In a rotor's swashplate, this is the ring that doesn't turn: three servos push it up, down and aslant, and a bearing passes that on to the turning ring above. The datum is the swashplate's centre on the mast's axis. The bearing's outer race is 37 mm across and 4 mm high, with its top 9.5 mm below the centre. Ball joints sit 40 mm out and 13 mm below the centre, at 60°, 180° and 300°, each on a seat 5 mm nearer the mast. Each can push or pull with 278 N. At 90° a 4 mm pin, level with the centre, must reach through a slotted guide that stands 54 to 59 mm out, to stop the ring turning. The turning ring's screw heads sweep a circle of 39 mm radius at that level. Yearly number: 120.

The ring must be light and must not flex under the servos, so I mill it from a block of 7075.

The body is a disc of 50 mm diameter and 7.5 mm thickness. The race drops into a bored seat and rests on a lip with a 35 mm opening; three M3 threads take a retainer over it, so the bearing holds in both directions.

Three arms, 8 mm wide, run out to 35 mm, where the balls seat, with M3 threads in their ends. At the disc's edge an arm sees 278 × 15 = 4.2 N m, which over 8 × 7.5 mm is about 56 MPa.

The fourth arm has to bring its pin up to the centre's level, outside the turning screw heads. It stays low until 43 mm out, 4 mm beyond their sweep, and then rises as a block that holds the pressed pin. The pin reaches 63 mm out, right through the guide.

The part in CadQuery (millimetres):

```python
"""Fixed ring. The bearing's outer ring lies on its lip, under the retainer."""

import math
import cadquery as cq

HORN = 18
SERVO_ANGLES = (60, 180, 300)
SERVO_U = 22
SWASH_PLATE_Z = (-17, -9.5)
SWASH_BALL_Z = -13
SWASH_BEARING = (30, 37, 4)
RING_Z = (-4, 4.5)
RETAINER_SCREWS = [(21.5, angle) for angle in (0, 120, 240)]
GUIDE_PIN = (43, 50)
BALL_SEAT = 5
BOND = 0.025  # play of a seat that is filled with retaining compound
PITCH = {3: 0.5, 4: 0.7, 5: 0.8, 6: 1}


def polar(r, angle, origin=(0, 0)):
    return origin[0] + r * math.cos(math.radians(angle)), origin[1] + r * math.sin(math.radians(angle))


def tapped_hole(at, d, depth):
    """A blind tapped hole that runs from x = at towards the mast, at the height of the balls."""
    r, core = d / 2, (d - PITCH[d]) / 2
    end = at - depth - 2 * PITCH[d]
    return (
        cq.Workplane("XY", origin=(0, 0, SWASH_BALL_Z))
        .polyline([
            (at + 1, 0), (at + 1, r), (at - depth, r),
            (at - depth, core), (end, core), (end - 0.6 * core, 0),
        ])
        .close()
        .revolve(360, (0, 0, 0), (1, 0, 0))
    )


SERVO_BALL_R = SERVO_U + HORN
SWASH_LIP = SWASH_BEARING[1] - 2

(low, high), (_, seat, width) = SWASH_PLATE_Z, SWASH_BEARING
base = cq.Workplane("XY", origin=(0, 0, low))
top = cq.Workplane("XY", origin=(0, 0, high))

ring = base.circle(25).extrude(high - low)
for angle, reach in [*((a, SERVO_BALL_R - BALL_SEAT) for a in SERVO_ANGLES), (90, GUIDE_PIN[1])]:
    arm = base.box(reach, 8, high - low, centered=(False, True, False))
    ring = ring.union(arm.rotate((0, 0, 0), (0, 0, 1), angle))

# The corners between the arms and the disc, which a cutter leaves round.
ring = (
    ring.edges("|Z")
    .filter(lambda e: math.hypot(e.Center().x, e.Center().y) < 26 and e.Center().x < 20)
    .fillet(2.6)
)

ring = (
    ring.copyWorkplane(top)
    .pushPoints([(0, 0)])
    .cboreHole(SWASH_LIP, seat + BOND, width)
    .edges(cq.selectors.NearestToPointSelector((0, 0, high)))
    .chamfer(0.3)
)
ring = ring.copyWorkplane(top).pushPoints([polar(*place) for place in RETAINER_SCREWS]).hole(3)

guide = (
    cq.Workplane("XZ", origin=(0, GUIDE_PIN[1], 0))
    .center(0, (high + RING_Z[1]) / 2)
    .rect(8, RING_Z[1] - high)
    .extrude(GUIDE_PIN[1] - GUIDE_PIN[0])
)
pin_hole = (
    cq.Workplane("XZ", origin=(0, GUIDE_PIN[1], 0))
    .circle(3.98 / 2)
    .extrude(GUIDE_PIN[1] - GUIDE_PIN[0])
)
ring = ring.union(guide).cut(pin_hole)

ball_hole = tapped_hole(SERVO_BALL_R - BALL_SEAT, 3, 8)
for angle in SERVO_ANGLES:
    ring = ring.cut(ball_hole.rotate((0, 0, 0), (0, 0, 1), angle))

result = ring
```
